Rain can enter a drone's motor pod and must not run on into the arm, where the speed controllers are. A barrier is needed at the arm's tip, 240 a year. Datum: the bore's axis, y up.

- The bore is 27 mm wide and 41.8 mm high, with 4 mm corners.
- A flat shelf fills its bottom, up to y = -14, with 0.15 mm of play at its sides and underneath.
- The controllers reach down to y = -12.5. Below them the bore's floor leads to a 3 mm drain hole near the arm's root.
- Along the arm there are 3 mm between the controllers' carrier and the pod's spigot.
- Six motor wires of 2.6 mm pass at x = ±6.5, y = -3.5, 0 and 3.5. Two lighting wires of 1 mm pass at (-2, 8) and (2, -8).
- The wires already have their plugs on.
- It goes in and out with the drive whenever a motor is changed, with no sealant to renew.
- It carries no load except the wires' own stiffness.

A soft plug that seals by its own squeeze needs no sealant and comes out with the drive. Closed-cell foam does not soak up water, and a laser cuts the outline from sheet without a die.

The sheet is 3 mm thick and fills the gap along the arm. The outline is 0.7 mm larger than the bore on every side: 28.4 mm wide, with 4.7 mm corners. Its lower edge is cut straight at y = -14.7, so it presses on the shelf by the same 0.7 mm. The foam cannot close the 0.15 mm slit beside and under the shelf, so a little water can still seep into the arm there, and the need is not met. In level flight it lies on the bore's floor at y = -20.9, 8.4 mm below the controllers, and while the arm's tip is the lower end it cannot reach the drain hole. The carrier must change: a groove round the shelf's sides and underside, 3 mm wide, 0.85 mm deep and 1 mm from the shelf's inner end, takes a strip of 1.5 mm closed-cell foam tape. With the play the strip has 0.85 + 0.15 = 1 mm of room, so it is squeezed by a third, and both its ends come up under the plug.

The six holes for the motor wires are 2.4 mm, 0.2 mm under the wires, and grip them. At 3.5 mm pitch this leaves 1.1 mm of foam between neighbours. The two holes for the lighting wires are 1 mm, the size of the wire, and are cut afterwards in a jig. Since the plugs are too large for any of the holes, a knife cut from the edge to each hole lets the wire in sideways. The squeeze closes the cut again.

CAD program (FreeCAD, mm):

```python
"""Tip seal. Shuts the arm between the pod and the speed controllers; its origin lies on the bore's axis. A knife cut leads each wire in from the edge."""

import FreeCAD as App
import Part
from FreeCAD import Vector


def mirrored(x, y):
    return [(-x, y), (x, y)]


TONGUE = 24
ARM_TIP = 361
TIP_W, TIP_H, TIP_Z = 31, 45, 182.5
ARM_SIDE = 2
ARM_FLANGE = 1.6
ARM_INNER_R = 4
MR30_PITCH = 3.5
TANG_X, TANG_TOP = (334, 351), 168.5  # the shelf at the end of the controllers' carrier: its start and end along the arm, and the height of its top
THIN_WIRE = 2.6
LIGHT_WIRE = 1
PHASE_Y, LIGHT_WAY = 6.5, (2, 8)  # where the motors' and the light's wires pass the seal in the arm's tip
FOAM_GRIP, WIRE_GRIP = 0.7, 0.2  # the plug is larger than the bore on each side, and the motor wires' holes are smaller than the wires


def holes(points, diameter, depth):
    """Cylinders to cut round holes."""
    return [Part.makeCylinder(diameter / 2, depth, Vector(x, y, 0)) for x, y in points]


LIGHT_HOLES = [(side * LIGHT_WAY[0], -side * LIGHT_WAY[1]) for side in (-1, 1)]

width = TIP_W - 2 * (ARM_SIDE - FOAM_GRIP)
top = TIP_H / 2 - (ARM_FLANGE - FOAM_GRIP)
bottom = -(TIP_Z - TANG_TOP + FOAM_GRIP)
thickness = ARM_TIP - TONGUE - TANG_X[0]

seal = Part.makeBox(width, top - bottom, thickness, Vector(-width / 2, bottom, 0))
corners = [e for e in seal.Edges if e.BoundBox.ZLength > thickness / 2 and e.CenterOfMass.y > 0]
seal = seal.makeFillet(ARM_INNER_R + FOAM_GRIP, corners)

phase_holes = [point for phase in (-1, 0, 1) for point in mirrored(PHASE_Y, phase * MR30_PITCH)]
seal = seal.cut(holes(phase_holes, THIN_WIRE - WIRE_GRIP, thickness) + holes(LIGHT_HOLES, LIGHT_WIRE, thickness))

result = seal
Part.show(result)
```
